This is the base under the foam seat of a ride-on tug. It rests on a steel plate 303 long and 184 wide. Measure from the middle of that plate's front edge, x rearward.

The plate has 6.6 mm holes at x 28 and 218, y ±78, for M6 × 16 screws from below. Two M8 lock nuts, 15 mm over corners and 9.2 high, stand on its top at x 228 and 288, y 0; the ends of their screws stand 10.7 above it. A seat switch lies under the foam, and its 4 mm lead goes down at x 173, y 0.

The upholstery's underside runs from x −116 to 344, about 376 wide in front and 348 behind. It is glued on, with the fabric's edge tucked under it, and must not show the base.

A rider of 1,000 N may perch on the very front edge. Dry, indoors, 20 a year.

Foam and fabric need a flat, stiff base that takes glue and threaded inserts. Routed 12 mm birch plywood does this without a tool, and paint seals it.

The outline follows the upholstery: 454 mm long, 374 mm wide in front and 348 mm behind, with rounded corners. It stops 6 mm short of the foam's front edge. At the sides and behind it ends flush with the upholstery's underside, and the flanks above swell out only 8 mm further. That hides the board from straight above, but anyone standing a metre away sees its edge, painted black. So the base shows, which it must not: the fabric must be cut longer, drawn down over the board's edge and stapled under it, clear of the steel.

The board overhangs the steel by 110 mm in front. With 1,000 N on the edge, the bending moment is 110 N m. Over the full section, 368 × 12 mm, that is 12.5 MPa, but the steel backs only the middle 184 mm. If that width took it all, it would be 25 MPa. Birch plywood, which breaks above 30 MPa either way of the grain, bears this; a softwood one may not, so the board must be birch.

The thickness suits the hardware too. Four 8 mm holes take M6 tee nuts from above, so the seat unscrews from below. Two 18 mm holes clear the lock nuts, which with their screw ends stand 10.7 mm high, disappear inside the board and let it lie flat. A 12 mm hole passes the switch's lead.

CAD program (build123d, mm):

```python
"""Seat board. x points forward here, and the steel plate's front edge lies at x = -672; the underside is z = 0."""

import math
from build123d import *

BOARD_T, SEAT_BOARD = 12, [(-1016, -174, 67), (-562, -187, 32), (-562, 187, 32), (-1016, 174, 67)]
SEAT_BOLTS = [(x, y) for x in (-890, -700) for y in (-78, 78)]
BACK_BOLTS = (-960, -900)
SEAT_LEAD_X = -845
SEAT_HOLES = [(x, y, 8) for x, y in SEAT_BOLTS] + [(x, 0, 18) for x in BACK_BOLTS] + [(SEAT_LEAD_X, 0, 12)]  # in the board
UP = (Align.CENTER, Align.CENTER, Align.MIN)
CUT = Mode.SUBTRACT


def sin(a):
    return math.sin(math.radians(a))


def tan(a):
    return math.tan(math.radians(a))


def around(corners):
    """Each corner with its radius and the unit vectors toward the one before and the one after."""
    spots = [Vector(c[0], c[1]) for c in corners]
    return [(p, c[2] if len(c) > 2 else 0, (spots[k - 1] - p).normalized(), (spots[(k + 1) % len(spots)] - p).normalized()) for k, (p, c) in enumerate(zip(spots, corners))]


def outline(corners, plane=Plane.XY):
    """A sketch of straights and tangent arcs."""
    turns = []
    for p, r, a, b in around(corners):
        half = a.get_angle(b) / 2
        turns.append((p + a * (r / tan(half)), p + (a + b).normalized() * (r / sin(half) - r), p + b * (r / tan(half)), r))
    with BuildSketch(plane) as sketch:
        with BuildLine():
            for (start, middle, end, r), following in zip(turns, turns[1:] + turns[:1]):
                if r:
                    ThreePointArc(start, middle, end)
                Line(end, following[0])
        make_face()
    return sketch.sketch


def rod(d, start, way, length, mode=Mode.ADD):
    """Adds a round boss from start along way."""
    with Locations(Plane(origin=start, z_dir=way).location):
        Cylinder(d / 2, length, align=UP, mode=mode)


def bore(d, start, way, length, point=False):
    """Cuts a hole from start along way; point: it ends in a drill's cone."""
    rod(d, start, way, length, CUT)
    if point:
        with Locations(Plane(origin=Vector(start) + Vector(way).normalized() * length, z_dir=way).location):
            Cone(d / 2, 0, d / 2 / tan(59), align=UP, mode=CUT)


corners = SEAT_BOARD
thickness = BOARD_T
holes = SEAT_HOLES
windows = ()

with BuildPart() as flat:
    extrude(outline(corners), amount=thickness, dir=(0, 0, 1))
    for x, y, d in holes:
        bore(d, (x, y, 0), (0, 0, 1), thickness)
    for window in windows:
        extrude(outline(window), amount=thickness, dir=(0, 0, 1), mode=CUT)

result = flat.part
```
